A toy quadcopter lands on four of these, and owners replace broken ones with a small screwdriver, so 400,000 a year are wanted before spares. The leg hangs from a downward socket in the arm, 4.8 mm deep, whose ribs leave 4.4 mm along the arm and 2.6 mm across it; taking the middle of its mouth as origin, the ground is 31.7 mm below and a boss with a 1.1 mm hole for a 1.4 × 6 mm screw ends level with the mouth, 5.4 mm toward the body. In a bad landing one leg takes 6.4 N upward together with 1.9 N sideways from friction, and its foot should stand outboard of the socket for a wider stance.

A leg should bend before it breaks, so it is moulded in PP. It lies on its side in the mould and is parted down the middle, which leaves every outline free to curve.

The foot stands 9 mm outboard and is rounded by 1.8 mm. The weakest section is the spigot, 4.45 × 2.65 mm. There the upward load gives 6.4 × 9 / 8.7 = 6.6 MPa, the sideways load 1.9 × 31.7 / 5.2 = 11.6 MPa and the direct push 0.5 MPa. Together that is about 19 MPa, against some 30 at yield.

The leg widens to 6.4 mm at the mouth, so a shoulder bears on the socket's rim. The spigot is 0.05 mm over the ribs' gap for a light grip. At 4.2 mm long it leaves 0.6 mm free for the gate's scar at its end.

A 2 mm thick lug takes the screw. Its hole is a slot open to one side, so the mould needs no slide.

The model, in CadQuery:

```python
"""Leg."""

import math

import cadquery as cq

SEAM = 43  # above the floor
GATE_ROOM = 0.6  # left free over the scar of a gate
KEEL = 6.5  # depth of arms and pods
SCREW_GRIP = 2
CLEAR_D = 1.6
PRESS = 0.05
LEG_T, LEG_SPIGOT, LEG_SOCKET_H, LEG_ROOT, LEG_SPLAY, TOE_R, TOE_LEAN = 2.6, 4.4, 4.8, 6.4, 9, 1.8, 30
LEG_SPIGOT_L = LEG_SOCKET_H - GATE_ROOM
LEG_SCREW_X = -5.4
LEG_LUG = (4.4, 3.8)
ABOVE = (True, True, False)

drop = SEAM - KEEL - LEG_SOCKET_H - TOE_R
side = (LEG_T + PRESS) / 2


def toe(angle):
    """A point on the round of the toe."""
    a = math.radians(angle)
    return cq.Vector(LEG_SPLAY + TOE_R * math.cos(a), side, -drop + TOE_R * math.sin(a))


lean = math.radians(TOE_LEAN)
upward = cq.Vector(-math.sin(lean), 0, math.cos(lean))  # along the leg at the toe
root_left = cq.Vector(-LEG_ROOT / 2, side, 0)
root_right = cq.Vector(LEG_ROOT / 2, side, 0)
outline = cq.Wire.assembleEdges(
    [
        cq.Edge.makeThreePointArc(toe(180 + TOE_LEAN), toe(270 + TOE_LEAN), toe(TOE_LEAN)),
        cq.Edge.makeTangentArc(toe(TOE_LEAN), upward, root_right),
        cq.Edge.makeLine(root_right, root_left),
        cq.Edge.makeTangentArc(toe(180 + TOE_LEAN), upward, root_left),
    ]
)

leg = (
    cq.Workplane("XZ")
    .newObject([outline])
    .toPending()
    .extrude(LEG_T + PRESS)
    .edges("%CIRCLE")
    .fillet(0.8)
)
leg = (
    leg.union(cq.Workplane("XY").box(LEG_SPIGOT + PRESS, LEG_T + PRESS, LEG_SPIGOT_L, centered=ABOVE))
    .faces(">Z")
    .edges()
    .chamfer(0.4)
)

# lug for the screw, slotted along the mould's pull
lug = (
    cq.Workplane("XY", origin=(-LEG_ROOT / 2 - LEG_LUG[0] / 2 + 0.5, 0, -SCREW_GRIP))
    .box(LEG_LUG[0] + 1, LEG_LUG[1], SCREW_GRIP, centered=ABOVE)
)
slot = (
    cq.Workplane("XY")
    .center(LEG_SCREW_X, LEG_LUG[1] / 2)
    .slot2D(LEG_LUG[1] + CLEAR_D, CLEAR_D, 90)
    .extrude(-SCREW_GRIP)
)

result = leg.union(lug).cut(slot)
```
